- The pivot of small hand pliers for dentists: a tongue on one lever turns between two cheeks of the other.
- From the joint's middle plane: tongue faces at ±1.75 mm, inner cheek faces at ±1.775 mm, outer cheek faces at ±4 mm.
- The tongue's bore is 3.5 mm. The holes in the cheeks are made to suit the pin.
- Play in the bore: at most 0.08 mm on the diameter.
- The tongue must still turn freely after fitting, through about 17°.
- Worst load: 884 N across the pin, shared by the two cheeks.
- The levers are already hardened to 45 HRC when the pin goes in.
- It stays for life, and nothing may stand out of the cheeks or catch dirt.
- Washing, oil, and steam at 134 °C.
- 4,000 a year.

A pin that is never removed and must end flush can be a rivet, but ordinary riveting would squeeze the cheeks onto the tongue. So this one has a shoulder.

The body is 3.45 mm thick, which leaves 0.05 mm of play. It ends at the inner face of one cheek and stands there, while a 3 mm tail goes on through. Riveting the tail clamps that cheek alone, and the tongue stays free.

Both ends fill 90 degree countersinks 4.5 mm wide, so they hold the pin and can be polished flush at ±4 mm. The tail is the weakest section: 442 N / 7.1 mm² = 62 MPa in shear.

The material is 304 stainless, turned from bar. It is soft enough to be riveted cold in the hardened levers, and it stands the steam.

CAD program (CadQuery, mm):

```python
"""Hinge pin. A shouldered rivet, as polished flush: the shoulder stands on the lower cheek, so riveting can't pinch the tongue.
With proud it is the blank, whose tail has play and stands so far out of that cheek."""

import cadquery as cq

THICK = 8
TONGUE, JOINT_PLAY = 3.5, 0.05  # the cheeks are closed tight on the tongue, and the joint is lapped to this play
SLOT = TONGUE + JOINT_PLAY
PIN_D, PIN_PLAY, PIN_TAIL, PIN_HEAD = 3.5, 0.05, 3, 4.5
proud = 0

r, head, end = (PIN_D - PIN_PLAY) / 2, PIN_HEAD / 2, THICK / 2
tail = (PIN_TAIL - PIN_PLAY if proud else PIN_TAIL) / 2
upset = [(0, -end - proud), (tail, -end - proud)] if proud else [(0, -end), (head, -end), (tail, head - tail - end)]
pin = (
    cq.Workplane("XZ")
    .polyline([*upset, (tail, -SLOT / 2), (r, -SLOT / 2), (r, end - head + r), (head, end), (0, end)])
    .close()
    .revolve(360, (0, 0), (0, 1))
)

result = pin
```
